- Last link of a robot finger; it curls ±90° and presses on the object.
- From the curl axis to the end: 68.5.
- It is driven by a servo output that spans 29 along the axis, with horns 20 across. One horn has four M2 threads on a 12 circle, at 45° to the finger's length, and a flat foot 15.96 from the axis, which sets the angle. A 4 mm pin runs through the whole output.
- The servo's drum, 30 across and 26 wide, turns between the horns.
- A touch pad, 24 x 51 and 3 thick, is bonded to the grip side, 11.5 from the axis, starting 17 out.
- The joint is held at up to 4 N m.
- It needs a slim end for small objects.
- 1200 a year, used indoors.

The output has to slide in from one side and then sit without rocking, so the tip starts as a fork. Its slot is 29.2 wide, with lead-ins at the mouth, and its floor is 16 from the axis. The horn's foot stops there and clocks the tip, and the drum passes with 1 to spare.

Each cheek is 3.4 thick. One has counterbores for the four M2 screws; the pin passes both, so the plain cheek carries load too.

Milling from 6061-T6 suits this shape: one outline seen from the side, then the slot. Anodising protects it.

Beyond 21 from the axis the width drops from 36 to 26, just wider than the pad. The back slopes until the end is 6 thick, to get between small objects; with the pad it is 9, so it needs a gap wider than that. The grip side is one flat plane under the whole pad, for bonding. A shallow groove crosses the back.

The model, in build123d:

```python
"""Finger tip."""

import math
from dataclasses import dataclass
from build123d import *

@dataclass(frozen=True)
class Thread:
    pitch: float
    clear: float
    bore: float  # counterbore
    head: float
    key: float


M = {2: Thread(0.4, 2.4, 4.4, 3.8, 1.5), 2.5: Thread(0.45, 2.9, 5, 4.5, 2), 3: Thread(0.5, 3.4, 6, 5.5, 2.5),
     4: Thread(0.7, 4.5, 8, 7, 3), 5: Thread(0.8, 5.5, 10, 8.5, 4), 6: Thread(1, 6.6, 11, 10, 5),
     8: Thread(1.25, 9, 15, 13, 6), 12: Thread(1.75, 13.5, 20, 18, 10)}
TIP = 68.5
HORN_W = 29
HORN_SCREW = 2
HORN_CIRCLE = 12
FORK_W, FORK_R, FORK_FLOOR = 36, 14, 16
FORK_PLAY = 0.2
FORK_LEAD = 0.5
FORK_PIN = (4, 35)
FORK_SLOT = HORN_W + FORK_PLAY
PAD_X = 11.5
TIP_W = 26
TIP_T = 6
TIP_SHOULDER = 21
TIP_GROOVE = (25, -9.3, 20, 2)  # across a tip's back: z, x of its floor, length, width
LOW, HIGH = (Align.CENTER, Align.CENTER, Align.MIN), (Align.CENTER, Align.CENTER, Align.MAX)


def polar(d, angles):
    """Places on a circle of that diameter."""
    return [(d / 2 * math.cos(math.radians(a)), d / 2 * math.sin(math.radians(a))) for a in angles]


def drilled(face, spots, d, deep, above=0):
    """Holes that go into a face; they also clear what stands above it."""
    with Locations(face.offset(above)), Locations(*spots):
        Cylinder(d / 2, deep + above, align=HIGH, mode=Mode.SUBTRACT)


GROOVE_FACE = Plane((TIP_GROOVE[1], 0, TIP_GROOVE[0]), (0, 1, 0), (-1, 0, 0))
HORN_SPOTS = polar(HORN_CIRCLE, range(45, 360, 90))


def fork(way):
    """Slot, lead-in and holes of a fork round the y axis that opens up (1) or down (-1)."""
    half = [(FORK_SLOT / 2, -FORK_FLOOR), (FORK_SLOT / 2, FORK_R - FORK_LEAD), (FORK_SLOT / 2 + 2 * FORK_LEAD, FORK_R + FORK_LEAD)]
    with BuildSketch(Plane.YZ) as slot:
        Polygon(*((way * y, way * z) for y, z in (*half, *((-y, z) for y, z in reversed(half)))), align=None)
    extrude(slot.sketch, 2 * FORK_R, both=True, mode=Mode.SUBTRACT)
    drilled(cheek(way), HORN_SPOTS, M[HORN_SCREW].clear, 2)
    drilled(cheek(way), HORN_SPOTS, M[HORN_SCREW].bore, 0, above=HORN_SCREW)
    drilled(cheek(way).offset(HORN_SCREW), [(0, 0)], FORK_PIN[0], FORK_W)


def cheek(way):
    """The seat of the horn's screws."""
    return Plane((0, -way * (FORK_W / 2 - HORN_SCREW), 0), x_dir=(1, 0, 0), z_dir=(0, -way, 0))


def tip_outline():
    with BuildSketch() as outline:
        Polygon((PAD_X, 0), (PAD_X, TIP), (PAD_X - TIP_T, TIP), (-FORK_R, FORK_FLOOR), (-FORK_R, 0), align=None)
        Circle(FORK_R)
        fillet([v for v in outline.vertices() if 1 < v.Y < TIP - 1], 6)
        fillet(outline.vertices().group_by(Axis.Y)[-1].sort_by(Axis.X)[0], 3)
    return Plane.XZ * outline.sketch


with BuildPart() as tip:
    extrude(tip_outline(), FORK_W / 2, both=True)
    fork(-1)
    with Locations(*((0, side * (TIP_W / 2 + 5), TIP_SHOULDER) for side in (-1, 1))):
        Box(4 * FORK_R, 10, TIP, align=LOW, mode=Mode.SUBTRACT)
    with BuildSketch(GROOVE_FACE):
        SlotOverall(*TIP_GROOVE[2:])
    extrude(amount=TIP_T, mode=Mode.SUBTRACT)

result = tip.part
```
